- Closes the underside of a robot's base against dust (IP54), and carries a hanging cable well.
- Datum: swivel axis, with the base's feet at z = 0.
- Seat in the base: a recess 410 mm across and 11 deep, round an opening of 366. A 1 mm gasket lies between.
- The base has twelve M5 threads on a 392 circle, the first at 15°. Their screws have heads 5 mm high, and nothing but the well may reach below the feet.
- The well hangs underneath. It is a steel box section of 200 x 100 outside with a 4 mm wall, its middle at x = −35. Its joint must be tight.
- Thirteen cables bend over the mouth into the well and must not chafe.
- Hanging load with the cables: 120 N.
- 800 needed yearly.

Height sets the thickness. The recess is 11 deep; the gasket takes 1 and the screw heads 5, so the cover may be 5 at most. I use 3.04 sheet, which leaves the heads 2 mm above the feet's plane.

The disc is 408 across, 1 mm clear all round in its seat, with twelve 5.5 holes on the 392 circle. Its window is 192 x 92 with 4 mm corners, exactly the well's inside, so the cables meet no step. The whole end of the well's wall bears on the sheet, and a fillet weld runs round the outside.

S235 welds to the well without trouble. A laser cuts outline, holes and window in one go. The window's upper edge is then milled with a 1 mm chamfer, since the cables lead over it. Cover and well are painted together after welding.

CAD program (OpenSCAD, mm):

```openscad
// Floor cover, drawn upside down: z = 0 is its upper face, 10 mm above the base's feet, and z points down. x runs as in the base, y the other way.

$fn = 96;
eps = 0.01;

SHEET_T = 3.04;
FLOOR_COVER_D = 408;
FLOOR_BOLTS_PCD = 392;
FLOOR_BOLTS_COUNT = 12;
FLOOR_BOLTS_FIRST = 15;
FLOOR_BOLTS_CLEAR = 5.5;
WELL = [200, 100];
WELL_WALL = 4;
WELL_X = -35;
WELL_IN = [WELL[0] - 2 * WELL_WALL, WELL[1] - 2 * WELL_WALL, WELL_WALL];  // width, height, corner radius
WELL_MOUTH_BREAK = 1;

module circle_of(pcd, count, first = 0) {
    for (k = [0 : count - 1])
        rotate([0, 0, first + 360 * k / count])
            translate([pcd / 2, 0, 0])
                children();
}

// An oblong block with corner radius r, which grows by flare towards its low end.
module oblong(width, height, r, h, flare = 0) {
    hull()
        for (x = [-1, 1], y = [-1, 1])
            translate([x * (width / 2 - r), y * (height / 2 - r), 0])
                cylinder(h = h, r1 = r + flare, r2 = r);
}

module screw_holes() {
    circle_of(FLOOR_BOLTS_PCD, FLOOR_BOLTS_COUNT, FLOOR_BOLTS_FIRST)
        translate([0, 0, -eps])
            cylinder(h = SHEET_T + 2 * eps, d = FLOOR_BOLTS_CLEAR);
}

module well_mouth() {
    translate([WELL_X, 0, -eps]) {
        oblong(WELL_IN[0], WELL_IN[1], WELL_IN[2], SHEET_T + 2 * eps);
        oblong(WELL_IN[0], WELL_IN[1], WELL_IN[2], WELL_MOUTH_BREAK + eps, WELL_MOUTH_BREAK + eps);
    }
}

difference() {
    cylinder(h = SHEET_T, d = FLOOR_COVER_D, $fn = 360);
    screw_holes();
    well_mouth();
}
```
